- Clear body of a single-use 250 mL media bottle; spare volume for freezing, a 25 mm opening, contents readable every 25 mL from 100 mL.
- Depths below are from the rim.
- Cap thread: 37.5 mm major, 4.23 mm pitch, 1.2 mm deep, one right-hand start, 9.5 to 21.6 mm down.
- Cap's sealing lip: 28.9 mm across at 4.8 mm, to be squeezed 0.25 mm a side. A land, 30.6 to 31.4 mm across, presses on the rim.
- Cap's tear-off ring: catch tips on a 40.4 mm circle at 29.7 mm, to be held on opening after 0.5 mm of rise; a hoop of the same bore at 24.7 to 26.1 mm. Below the hoop the ring is at least 42.4 mm in the bore, to clear what holds the catches, and up to 48.4 mm outside; it ends at 34.2 mm.
- 3 N m of cap torque, held by hand; 0.6 bar for two minutes.
- -30 to 60 °C, gamma, ethanol wipes.
- Room: 68 mm square, 158 mm high; under 55 g.
- 500,000 a year.

Flat sides pack closely and let a hand resist 3 N m, so the body is a 61 mm square. PETG is clear and takes gamma. It is blown from a tube, which forms body, thread and bead in one mould; the rim is then faced and the seat bored to 28.4 mm, because a blown bore won't hold the lip's squeeze.

The wall is 1.2 mm. At 0.69 bar, a little over the brief, a 42 mm panel, as a clamped strip, sees 0.069 × 42² / (2 × 1.2²) = 42 MPa of about 50, and the bottle weighs about 37 cm³ × 1.27 = 47 g.

The neck's wall follows the thread root, and the bore narrows towards the mouth. At the rim a flared lip leads the cap's seal in. The 41.8 mm bead overlaps the catches by 0.7 mm: sloped above so they ride over, flat below so they hold. The base is vaulted 3 mm, which lifts the pinch-off seam clear of the bench.

The model, in build123d:

```python
"""Bottle; heights are from the floor it stands on, with the rim at 141."""

import math
from build123d import *

WIDTH, HEIGHT = 61, 141
WALL, BASE_WALL = 1.2, 1.5
CORNER_CUT, CORNER_R, HEEL_R = 9.5, 11, 9
SIDE_CROWN = 0.25  # drafts the side panels from the parting line
SHOULDER_Z, SHOULDER_ANGLE, SHOULDER_R, NECK_R = 101, 38, 10, 3
PUSH_UP, PUSH_UP_WIDTH, FOOT_R = 3, 39, 8
VAULT_R = (PUSH_UP_WIDTH**2 / 4 + PUSH_UP**2) / (2 * PUSH_UP)
GATE_MARK_D, GATE_MARK_H = 10, 0.4
THREAD_D, THREAD_DEPTH, PITCH, TURNS = 37.5, 1.2, 4.23, 2.5
THREAD_TOP = HEIGHT - 11
THREAD_BOTTOM, ROOT_D = THREAD_TOP - TURNS * PITCH, THREAD_D - 2 * THREAD_DEPTH
NECK_D, SPOUT_D, FUNNEL_ANGLE, FUNNEL_R = 39.4, 30.6, 25, 3
SEAT_D = 28.4  # the seat of the seal, bored to +-0.05
LIP_FLARE, LIP_H = 0.5, 2.8  # pouring lip, faced on top; it leads the plug in
BEAD_D, BEAD_Z, BEAD_H, BEAD_R = 41.8, 111.8, 2, 0.4  # retains the tamper ring; as shallow as the thread, so that it blows full
TICKS, TICK_Z, TICK_STEP, TICK_X = 7, 34.4, 7.7, -10
TICK_LONG, TICK_SHORT, TICK_WIDTH, TICK_RISE = 4.2, 2.4, 0.8, 0.3
UP = (Align.CENTER, Align.CENTER, Align.MIN)


def tan(degrees):
    return math.tan(math.radians(degrees))


def make_body(inset, floor):
    """The square body up to the bead, with its sides moved in by inset and its base up by floor."""
    half, neck_r = WIDTH / 2 - inset, NECK_D / 2 - inset
    flat = WIDTH / 2 - CORNER_CUT - inset * tan(22.5)
    top = SHOULDER_Z - inset * tan(45 - SHOULDER_ANGLE / 2)
    with BuildPart() as body:
        with BuildSketch(Plane.XY.offset(floor)) as plan:
            with BuildLine():
                for way in (1, -1):
                    side = way * (half - SIDE_CROWN)
                    ThreePointArc((side, -flat), (way * half, 0), (side, flat))
                    Polyline((side, way * flat), (way * flat, way * half), (-way * flat, way * half), (-side, way * flat))
            make_face()
            fillet(plan.vertices(), CORNER_R - inset)
        extrude(amount=HEIGHT)
        # The conical shoulder ends each panel in an arch
        with BuildSketch(Plane.XZ):
            Polygon((0, 0), (WIDTH, 0), (WIDTH, top - (WIDTH - neck_r) * tan(SHOULDER_ANGLE)), (neck_r, top), (neck_r, BEAD_Z), (0, BEAD_Z), align=None)
        revolve(axis=Axis.Z, mode=Mode.INTERSECT)
        shoulder = body.faces().filter_by(GeomType.CONE)[0]
        fillet([edge for edge in shoulder.edges() if edge.bounding_box().max.Z < top - 1], SHOULDER_R - inset)
        fillet(body.edges().filter_by(GeomType.CIRCLE).group_by(Axis.Z)[-2], NECK_R + inset)
        fillet(body.edges().group_by(Axis.Z)[0], HEEL_R - inset)
        # Vaulted base, blended into the feet and the heel
        with Locations((0, 0, PUSH_UP + floor - inset - VAULT_R)):
            Cylinder(VAULT_R + inset, 2 * WIDTH, rotation=(90, 0, 0), mode=Mode.SUBTRACT)
        fillet(body.faces().sort_by_distance((0, 0, PUSH_UP + floor))[0].edges(), FOOT_R - inset)
        with Locations((0, 0, PUSH_UP + floor - GATE_MARK_H)):
            Cone(GATE_MARK_D / 2 - inset - GATE_MARK_H, GATE_MARK_D / 2 - inset, GATE_MARK_H + 0.1, align=UP)
    return body.part


def make_neck(inset, spout_d):
    """From the bead to the rim, with the faces below the spout moved in by inset and the spout spout_d wide: a cone to the thread's root, a cone to the spout, and the lip."""
    neck_r, root_r, spout_r = NECK_D / 2 - inset, ROOT_D / 2 - inset, spout_d / 2
    lower, upper = (z - inset * tan(FUNNEL_ANGLE / 2) for z in (BEAD_Z + BEAD_H, THREAD_TOP + 0.8))
    knees = [(neck_r, lower), (root_r, lower + (neck_r - root_r) / tan(FUNNEL_ANGLE)), (root_r, upper), (spout_r, upper + (root_r - spout_r) / tan(FUNNEL_ANGLE))]
    with BuildPart() as neck:
        with BuildSketch(Plane.XZ) as section:
            Polygon((0, BEAD_Z), (neck_r, BEAD_Z), *knees, (spout_r, HEIGHT - LIP_H), (spout_r + LIP_FLARE, HEIGHT), (0, HEIGHT), align=None)
            fillet([section.vertices().sort_by_distance(knee)[0] for knee in knees], FUNNEL_R)
        revolve(axis=Axis.Z)
    return neck.part


def make_blown_form():
    """All that the blow mould encloses."""
    neck_r, bead_r = NECK_D / 2, BEAD_D / 2
    with BuildPart() as form:
        add(make_body(0, 0))
        add(make_neck(0, SPOUT_D))
        with Locations((0, 0, THREAD_BOTTOM)):
            Cylinder(THREAD_D / 2, THREAD_TOP - THREAD_BOTTOM, align=UP)
        # Bead: flat below, sloped above
        with BuildSketch(Plane.XZ) as bead:
            Polygon((0, BEAD_Z), (bead_r, BEAD_Z), (bead_r, BEAD_Z + BEAD_H / 2), (neck_r - 0.2, BEAD_Z + BEAD_H), (0, BEAD_Z + BEAD_H), align=None)
            fillet(bead.vertices().group_by(Axis.X)[-1], BEAD_R)
        revolve(axis=Axis.Z)
        # Ticks, engraved in the mould
        for tick in range(TICKS):
            with BuildSketch(Plane.XZ.offset(WIDTH / 2)):
                with Locations((TICK_X, TICK_Z + tick * TICK_STEP)):
                    Rectangle(TICK_SHORT if tick % 2 else TICK_LONG, TICK_WIDTH, align=(Align.MIN, Align.CENTER))
            extrude(amount=TICK_RISE, taper=30)
    return form.part


with BuildPart() as bottle:
    add(make_blown_form())
    add(make_body(WALL, BASE_WALL), mode=Mode.SUBTRACT)
    add(make_neck(WALL, SEAT_D), mode=Mode.SUBTRACT)

result = bottle.part
```
